- A visible border that covers the joint between an instrument's sloping front frame and its screen bezel.
- All sizes in mm, from the centre of the screen's opening, in the plane of the bezel's front face.
- Frame: a pocket 320.4 wide, from 93.2 below to 89.7 above, corner radius 27.2, floor 3.8 behind the face. Its lower edge bows outward by 4, its upper edge by 9.
- Bezel: a plate 2.5 thick with the same bowed shape, 305.4 wide, from 85.7 below to 82.2 above. It is fixed from behind, independently of the ring.
- On the bezel's right edge, centred level with the datum, a moulding tab, 14 long and 2 wide, stands 1.4 out of its back. Under it the floor of the frame's pocket has a recess 0.8 deep and 18 long, from 149 to 160 right of the datum.
- No screw or clip may show.
- The ring carries no load. It is wiped with 70% ethanol and must meet the fire rules of IEC 61010.
- Yearly need: 2,500.

Since no fastener may show and bezel and frame are fixed anyway, the ring is simply trapped between them. A lip 1.3 mm thick fills the space from the bezel's back, 2.5 mm behind the face, to the pocket floor at 3.8 mm. It reaches 2.7 mm under the bezel's edge almost all round, so the ring cannot come out forward.

The visible part is 7 mm wide. It leaves 0.2 mm to the frame and 0.3 mm to the bezel. Over the ring's length of 320 mm that is 0.4 mm of play in the frame, while the usual range of PC-ABS shrinkage, 0.5 to 0.7%, is worth 0.6 mm. So the ring's mould is finished last and corrected to moulded frames and bezels; then the ring drops in. It stands 0.5 mm above the bezel, and its upper edges are rounded by 1.5 mm, so a cloth does not catch.

On the right the lip is interrupted for 18 mm to clear the bezel's 14 mm tab. Without that notch the tab would hold the bezel off the lip. The tab stands out 0.1 mm further than the lip is thick, and the recess in the pocket's floor takes its end.

PC-ABS V0 meets the fire rules. The bowed outline and stepped section come straight from an injection mould.

The part in build123d (millimetres):

```python
"""Trim ring."""

from math import radians, tan
from build123d import *

SHUT_OFF = 3
TRIM = (160, -93, 89.5, 27, 27, 4, 9)  # half width, lower and upper edge, corner radii, bows
TRIM_W = 7
LEDGE = 3.8
BEZEL_T = 2.5
GATE = (2, 14, 1.4)
CUT = Mode.SUBTRACT


def slope(degrees):
    return tan(radians(degrees))


def outline(half, y0, y1, r0, r1, bow0=0, bow1=0, inset=0):
    """A round-cornered outline from y0 to y1, whose ends may bow outward."""
    half, y0, y1 = half - inset, y0 + inset, y1 - inset
    with BuildSketch() as shape:
        with BuildLine():
            for y, bow in ((y0, bow0), (y1, -bow1)):
                ThreePointArc((-half, y + bow), (0, y), (half, y + bow)) if bow else Line((-half, y), (half, y))
            for x in (-half, half):
                Line((x, y0 + bow0), (x, y1 - bow1))
        make_face()
        fillet(shape.vertices().group_by(Axis.Y)[0], r0 - inset)
        fillet(shape.vertices().group_by(Axis.Y)[-1], r1 - inset)
    return shape.face()


def oblong(size, r, inset=0):
    return outline(size[0] / 2, -size[1] / 2, size[1] / 2, r, r, inset=inset)


def lofted(*levels):
    """A solid through (z, outline) levels, straight from one to the next."""
    return Solid.make_loft([face.outer_wire().moved(Pos(0, 0, z)) for z, face in levels], ruled=True)


def gate_pocket(inner, outer, z):
    """Room for the bezel's tab and the stub of the ring's own gate, between two insets from the ring's right edge; it narrows from the pocket's floor to z."""
    middle = Pos(TRIM[0] - (inner + outer) / 2, 0)
    return lofted(*[(h, oblong((inner - outer, GATE[1] + 4), 1, abs(h + LEDGE) * slope(SHUT_OFF)).moved(middle)) for h in (-LEDGE, z)])


def trim_notch():
    return gate_pocket(TRIM_W + 5, TRIM_W - 1, 0.3 - BEZEL_T)


with BuildPart() as ring:
    add(lofted((-LEDGE, outline(*TRIM)), (0.5, outline(*TRIM, inset=0.1))))
    add(lofted((-BEZEL_T, outline(*TRIM, inset=TRIM_W)), (1, outline(*TRIM, inset=TRIM_W - 0.1))), mode=CUT)
    fillet(ring.edges().group_by(Axis.Z)[-1], 1.5)
    add(lofted((-LEDGE, outline(*TRIM, inset=TRIM_W + 3)), (0, outline(*TRIM, inset=TRIM_W + 2.9))), mode=CUT)  # a lip lies under the bezel
    add(trim_notch(), mode=CUT)

result = ring.part
```
